- Holds a tilting camera head under the nose of a small drone, 100,000 a year.
- Datum: tilt axis; x along it, y up, z forward.
- Body: flat wall at z -14.4. Two 1.4 screws come forward out of it at x ±10.8, y 9.6; two more enter it from the front at x ±10.8, y -4.6. Cables pass a window from x -10.5 to 7, y -2 to 6.5. The body's chin is at y 14.6.
- Head: 5.2 mm journals ending at x ±15, beside discs 12 mm across that end at ±13.6. It is laid in from the front and sweeps a 13.0 radius behind the axis.
- Right side: the servo's 3.0 shaft, flats 2.0 apart and facing fore and aft, from x 15 to 18. It must not turn under 15 mN m.
- A separate cap closes each bearing from the front at z 0, with a 1.4 screw at x ±16.7, y 4.2 and a 1.8 hole at y -5.7. The right cap stands 0.2 off, on a heel at y 6.1 to 7.3, so that its screw presses a rib of its own onto the shaft's front flat.
- Rough landings knock the head from below.

The head has to go in from the front, so the bearings are split on the tilt axis. This piece has the rear halves, 5.5 mm bores for the 5.2 journals, in two cheeks 13.9 mm from the centre. That clears the discs by 0.3. ABS is tough enough, and with everything opening fore or aft a two-plate mould forms it.

Between the head's sweep and the wall there are only 1.4 mm. The bridge behind the head is therefore 1.0 thick, leaves 0.4, and is cut open for the cables.

Above it a 1.6 mm flange with two bosses takes the upper screws. Two ears reach down to the lower pair, which takes a knock from below, and gussets tie flange and ears to the struts beside the head. The struts and cheeks are cored from behind and in front, so they sink less. Round the pegs and the caps' screws about 3 mm stay solid, beside walls of 1.0 to 1.3, and can still show sink marks.

Past the bearing, a rib in a narrow pocket bears on the servo's rear flat, and the right cap's screw clamps the shaft against it. A 1.6 peg on each cheek locates the cap.

CAD program (CadQuery, mm):

```python
"""Camera bracket."""

import math
import cadquery as cq

THIN = 1.0  # bridge and ears
DRAFT = 1.0
FIT, PLAY = 0.2, 0.3  # clearance of moulded bores; gap between mouldings that pass each other
RIB_DRAFT = 0.6
SMALL = 1.4
PILOT, LEAD_IN = 0.8, 0.3  # pilot hole over screw diameter; chamfer at its mouth
SMALL_CLEAR = 1.6
SMALL_BOSS = 3.2
BRACKET_FACE = -50.6
TILT_Y = -65
JOURNAL_D = 5.2
JOURNAL_X = 15
CHEEK_X = (13.9, 19.3)
CHEEK_HALF = 7.8
CHEEK_BACK = 7.0
DOME_R, DOME = 5.2, 1.7
CHEEK_SCREW, CHEEK_PEG, PEG_D = (16.7, 4.2), (16.7, -5.7), 1.6
BRACKET_SCREW, BRACKET_TOP, BRACKET_HALF = (10.8, 9.6), 13, 13.6
EAR_SCREW = (BRACKET_SCREW[0], -4.6)  # the lower pair takes a knock from below
CAMERA_WINDOW = (-10.5, 7, -2.0, 6.5)  # x and y of the cable window
SERVO_SHAFT, SERVO_FLATS, SERVO_END = 3.0, 2.0, 18


def tan(degrees):
    return math.tan(math.radians(degrees))


def block(x0, x1, y0, y1, tip, root, draft=RIB_DRAFT):
    """A rib or pocket along z that has this outline at its tip and widens toward its root."""
    grow = 2 * abs(root - tip) * tan(draft)
    return (
        cq.Workplane("XY", origin=((x0 + x1) / 2, (y0 + y1) / 2, tip))
        .rect(x1 - x0, y1 - y0)
        .workplane(offset=root - tip)
        .rect(x1 - x0 + grow, y1 - y0 + grow)
        .loft(ruled=True)
    )


def pin(at, d, tip, root, draft=RIB_DRAFT):
    """A boss or hole along z, d across at its tip and widening toward its root."""
    base, way, length = cq.Vector(*at, tip), cq.Vector(0, 0, root - tip), abs(root - tip)
    if draft:
        solid = cq.Solid.makeCone(d / 2, d / 2 + length * tan(draft), length, base, way)
    else:
        solid = cq.Solid.makeCylinder(d / 2, length, base, way)
    return cq.Workplane(obj=solid)


def bore(at, d, mouth, floor):
    """A hole along z, d across at its mouth, where it has a lead-in."""
    way = math.copysign(1, floor - mouth)
    return pin(at, d, mouth, floor, 0).union(pin(at, d - 0.1, mouth + way * (LEAD_IN + 0.1), mouth, 35))


def across(profile, x0=-60, x1=60):
    """A side profile (y, z), drawn out along x."""
    return cq.Workplane("YZ", origin=(x0, 0, 0)).polyline(profile).close().extrude(x1 - x0)


def along(profile, y0, y1):
    """A plan profile (x, z), drawn out along y."""
    return cq.Workplane("XZ", origin=(0, y0, 0)).polyline(profile).close().extrude(y0 - y1)


def pair(shape):
    return shape.union(shape.mirror("YZ"))


def cheek(depth, radius):
    """Half of the right cheek with its dome, from the split plane back."""
    top = CHEEK_HALF - depth * tan(2)
    lean = 8 * tan(DRAFT)
    half = (
        cq.Workplane("YZ", origin=(CHEEK_X[0] - 0.5, 0, 0))
        .polyline([(-CHEEK_HALF, 0), (CHEEK_HALF, 0), (top, -depth), (-top, -depth)])
        .close()
        .extrude(7)
        .edges("|X and <Z")
        .fillet(radius)
        .intersect(along([(CHEEK_X[0], 0), (CHEEK_X[1], 0), (CHEEK_X[1] - lean, -8), (CHEEK_X[0] - lean, -8)], -9, 9))
    )
    # the dome is a cap of a sphere centred on the x axis
    foot, apex, rim = CHEEK_X[1] - 0.3, CHEEK_X[1] + DOME, DOME_R + 0.2
    height = apex - foot
    r = (rim**2 + height**2) / (2 * height)
    middle = math.atan2(rim, r - height) / 2
    dome = (
        cq.Workplane("XY")
        .moveTo(foot, 0)
        .lineTo(apex, 0)
        .threePointArc((apex - r + r * math.cos(middle), r * math.sin(middle)), (foot, rim))
        .close()
        .revolve(180, (0, 0, 0), (-1, 0, 0))
    )
    return half.union(dome)


def cheek_seats():
    """The trunnion's bore, and a pocket with a rib on which one of the servo's flats lies."""
    half, rib = (SERVO_SHAFT + FIT) / 2, (JOURNAL_X + SERVO_END + PLAY) / 2
    pocket = block(JOURNAL_X, SERVO_END + PLAY, -half, half, -4.5, 1).cut(
        block(rib - 0.6, rib + 0.6, -3, 3, -SERVO_FLATS / 2, -5)
    )
    trunnion = cq.Workplane("YZ", origin=(1, 0, 0)).circle((JOURNAL_D + PLAY) / 2).extrude(JOURNAL_X + PLAY - 1)
    return [trunnion, pocket]


def between_prongs():
    front = TILT_Y - BRACKET_FACE + THIN
    x = lambda z: CHEEK_X[0] + z * tan(DRAFT)
    return along([(-x(front), front), (x(front), front), (x(1), 1), (-x(1), 1)], -30, 30)


back = TILT_Y - BRACKET_FACE
x0, x1, low, high = CAMERA_WINDOW

bracket = block(-17.2, 17.2, -3.2, 7.2, back, -3, DRAFT)  # struts and bridge
bracket = bracket.cut(between_prongs())
bracket = bracket.union(pair(cheek(CHEEK_BACK, 5.8)))

# flange, and gussets that tie it to the struts beside the head
bracket = bracket.union(block(-BRACKET_HALF + 0.15, BRACKET_HALF - 0.15, high, BRACKET_TOP - 0.1, back + 1.6, back))
x, foot = EAR_SCREW[0] - 2, EAR_SCREW[1] - SMALL_BOSS / 2
bracket = bracket.union(pair(block(x, BRACKET_HALF - 0.3, foot + 0.1, -3, back + THIN, back)))  # ears of the lower screws
slope = across(
    [
        (foot, back),
        (BRACKET_TOP, back),
        (BRACKET_TOP - 0.1, back + 2),
        (3, back + 7.5),
        (-2.9, back + 7.5),
        (foot + 0.05, back + 2),
    ]
)
for outer, bottom, top in ((BRACKET_HALF - 0.1, foot - 1, BRACKET_TOP + 1), (CHEEK_X[0] + 0.3, -3, 7)):
    gusset = block(BRACKET_HALF - 1.15, outer, bottom, top, back + 8, back).intersect(slope)
    bracket = bracket.union(pair(gusset))

bracket = (
    bracket.cut(pair(pin(EAR_SCREW, SMALL_CLEAR, back - 1, back + 2, 0)))
    .union(pair(pin(BRACKET_SCREW, SMALL_BOSS, back + 3.6, back + 0.5)))
    .union(pair(pin(CHEEK_PEG, PEG_D, 1.8, -0.5)))
    .cut(pair(bore(BRACKET_SCREW, SMALL * PILOT, back, back + 4)))
    .cut(pair(bore(CHEEK_SCREW, SMALL * PILOT, 0, -4.2)))
)
for seat in cheek_seats():
    bracket = bracket.cut(pair(seat))

# struts and cheeks cored
bracket = bracket.cut(pair(block(14.9, 16.1, -2, 6, -6, back - 1))).cut(pair(block(15.6, 18, -4.3, -2.9, -4.2, 1)))
bracket = bracket.cut(block(x0, x1, low + 0.2, high - 0.4, back - 1, back + 2, 0))

result = bracket
```
